This part closes the tail of a spring balancer's barrel on a welding robot and keeps out dirt and fingers. The barrel ends in a machined ring face, 135 mm across, round a 70 mm opening; four M6 threads lie on a 52 mm radius, at 45° to the opening's axes. Inside, the end of a moving rod comes within 3 mm of that face. At the other end a 40 mm rod slides in and out by 115 mm, so the barrel has to breathe. There is no load beyond knocks and spatter, and a fitter takes the part off to reach a nut. 1,500 a year.

Only 3 mm is free inside, so the lid is a flat disc with nothing standing inward. At 128 mm across it stays within the ring face and overlaps it by 29 mm all round. Four 6.6 mm holes take the M6 screws, with 8.7 mm of metal left outside each.

The sliding rod displaces 1,257 mm² × 115 mm = 0.14 litre. A 6 mm vent lets that through; it sits 24 mm from the centre, over the opening and not over the iron.

Steel sheet of 3 mm takes a knock without denting into the rod's path. S235 is laser-cut in one pass, tumbled so that the fitter can handle it, and painted. A pressed or cast cap would need a tool and gain nothing.

CAD program (FreeCAD, mm):

```python
"""Balancer lid."""

from math import cos, radians, sin

import FreeCAD as App
import Part
from FreeCAD import Vector


def polar(r, angle, x=0, y=0):
    return x + r * cos(radians(angle)), y + r * sin(radians(angle))


def spots_at(r, angles, x=0):
    return tuple(polar(r, a, x) for a in angles)


def bolt_circle(r, count, first=0):
    return spots_at(r, [first + 360 * k / count for k in range(count)])


LID_SCREWS = bolt_circle(52, 4, 45)
LID_T = 3


def cut_holes(shape, spots, d, depth=25):
    """Laser-cut holes through the sheet."""
    return shape.cut([Part.makeCylinder(d / 2, 2 * depth, Vector(x, y, -depth)) for x, y in spots])


def make_balancer_lid():
    lid = Part.makeCylinder(128 / 2, LID_T)
    lid = cut_holes(lid, LID_SCREWS, 6.6)
    lid = cut_holes(lid, [(24, 0)], 6)  # vent
    return lid


result = make_balancer_lid()
Part.show(result)
```
